This lid closes the tray of an upside-down Arduino Nano and carries a connection board above it, in a small robot built 30 times a year. Heights count from the Nano's upper face, positions from its centre with y to the rear: the tray is 26 x 53.5 mm with 2 mm pegs, 1.2 mm high, at (10, -23.8) and (-10, 23.8) and drilled posts for 1.7 mm screws at (-10, -23.8) and (10, 23.8). The Nano measures 43.2 x 17.8 mm and has two rows of 15 pins at x = ±7.62 in headers 2.54 mm wide, parts up to 2 mm high between them, and a USB socket at the rear whose plug needs 12 mm of width. The connection board is 22.8 mm wide, lies at z = 11 with screws at (1.5, -21.3) and (0, -2.5), and is pressed down whenever pupils push plugs on.

The lid has to hold the Nano down without touching its parts. A 1.5 mm deck lies close over the corners, and two slots of 2.94 mm let the headers through with 0.2 mm on each side. Between the rows the deck rises into a bridge, 2.3 mm clear underneath for the 2 mm parts and 3 mm thick.

Two tapered posts, about 5 mm thick where they leave the bridge and 4 mm at the top, stand on it and take the push on the plugs at z = 11 mm. Walls 13.75 mm high surround the connection board and rise past its edge.

One peg enters a 2.3 mm hole. The other enters a slot along the line between the pegs, so a small error in their distance doesn't jam the lid. The rear wall has a USB window 12.5 mm wide and 8 mm high.

It prints in PLA, deck down, with supports under the bridge and the window's lintel. The posts' 1.4 mm pilots are drilled.

CAD program (CadQuery, mm):

```python
"""Controller top. Its deck keeps the Nano down by the corners, lets the pins through and carries the connection board."""

import math
import cadquery as cq

PITCH = 13
WALL = 1.5
THIN = 1.2  # ribs and light walls, three beads
EDGE_RADIUS = 0.6
PUSH = 0.2  # clearance of a part that is pushed in
RUN = 0.3  # clearance of a part that moves
SMALL_SCREW = {"pilot": 1.4, "clear": 2}
POST, POST_ROOT, PILOT_DEPTH = 4, 6, 5  # bosses for the small screws
BOX_LENGTH = 4 * PITCH + WALL
BOX_DEPTH = 2 * PITCH + WALL
BAR = 3  # thickness of the bridge
TRAY_WIDTH, TRAY_HEIGHT = 2 * PITCH, BOX_DEPTH / 2
USB_WINDOW = 12.5
USB_ABOVE = 8
DECK_NOTCH = (9, 14)  # width and start of the notch over the USB socket
TRAY_POST = (10, 23.8)
PEG = 2
NANO = (17.8, 43.2)
NANO_RELIEF = 2.3  # under the deck, for the parts of up to 2 mm between the pin rows
PIN_PITCH = 2.54
SPACER = 2.5
SOCKET = 8.5
NANO_PINS, NANO_ROW = 15, 3 * PIN_PITCH
BOARD_LEVEL = SPACER + SOCKET  # above the seam
BOARD_SCREWS = ((1.5, -21.3), (0, -2.5))
ON_FLOOR = (True, True, False)


def tray():
    pocket = cq.Workplane("XY", origin=(0, 0, WALL)).box(
        TRAY_WIDTH - 2 * THIN, BOX_LENGTH - 2 * THIN, TRAY_HEIGHT, centered=ON_FLOOR
    )
    return (
        cq.Workplane("XY")
        .box(TRAY_WIDTH, BOX_LENGTH, TRAY_HEIGHT, centered=ON_FLOOR)
        .edges("|Z")
        .fillet(EDGE_RADIUS)
        .cut(pocket)
    )


TRAY_SCREWS = [(s * TRAY_POST[0], s * TRAY_POST[1]) for s in (-1, 1)]
TRAY_PEGS = [(-x, y) for x, y in TRAY_SCREWS]

shell, slot = tray(), PIN_PITCH + 2 * PUSH
deck = NANO_RELIEF + BAR

# between the pin rows the deck is a raised bridge
bridge = cq.Workplane("XY").box(2 * NANO_ROW, NANO[1] + 2 * (PUSH + THIN), deck, centered=ON_FLOOR)

# posts that take the push on plugs
post = cq.Solid.makeCone(POST_ROOT / 2, POST / 2, BOARD_LEVEL - WALL)
posts = (
    cq.Workplane("XY", origin=(0, 0, WALL))
    .pushPoints(BOARD_SCREWS)
    .eachpoint(lambda loc: post.moved(loc), True)
)
pilots = (
    cq.Workplane("XY", origin=(0, 0, BOARD_LEVEL))
    .pushPoints(BOARD_SCREWS)
    .circle(SMALL_SCREW["pilot"] / 2)
    .extrude(-PILOT_DEPTH)
)
relief = cq.Workplane("XY").box(2 * NANO_ROW - slot, NANO[1] + 2 * PUSH, NANO_RELIEF, centered=ON_FLOOR)
top = shell.union(bridge).union(posts).cut(pilots).cut(relief)

openings = (
    cq.Workplane("XY")
    .rarray(2 * NANO_ROW, 1, 2, 1)
    .rect(slot, NANO_PINS * PIN_PITCH + 2 * PUSH)
    .extrude(deck)
)
notch = (
    cq.Workplane("XY", origin=(0, BOX_LENGTH / 2, 0))
    .rect(DECK_NOTCH[0], BOX_LENGTH - 2 * DECK_NOTCH[1])
    .extrude(deck)
)
socket = (
    cq.Workplane("XY", origin=(0, BOX_LENGTH / 2, 0))
    .rect(USB_WINDOW, BOX_LENGTH - NANO[1])
    .extrude(deck)
)
screws = cq.Workplane("XY").pushPoints(TRAY_SCREWS).circle(SMALL_SCREW["clear"] / 2).extrude(deck)

# one peg locates the top; the other only clocks it, in a slot along their line
peg_hole = cq.Workplane("XY").pushPoints(TRAY_PEGS[:1]).circle((PEG + RUN) / 2).extrude(deck)
peg_slot = (
    cq.Workplane("XY")
    .pushPoints(TRAY_PEGS[1:])
    .slot2D(2 * RUN + PEG + RUN, PEG + RUN, math.degrees(math.atan2(TRAY_POST[1], -TRAY_POST[0])))
    .extrude(deck)
)
usb = cq.Workplane("XY", origin=(0, BOX_LENGTH / 2, 0)).box(USB_WINDOW, 2 * THIN, USB_ABOVE, centered=ON_FLOOR)

result = top.cut(openings).cut(notch).cut(socket).cut(screws).cut(peg_hole).cut(peg_slot).cut(usb)
```
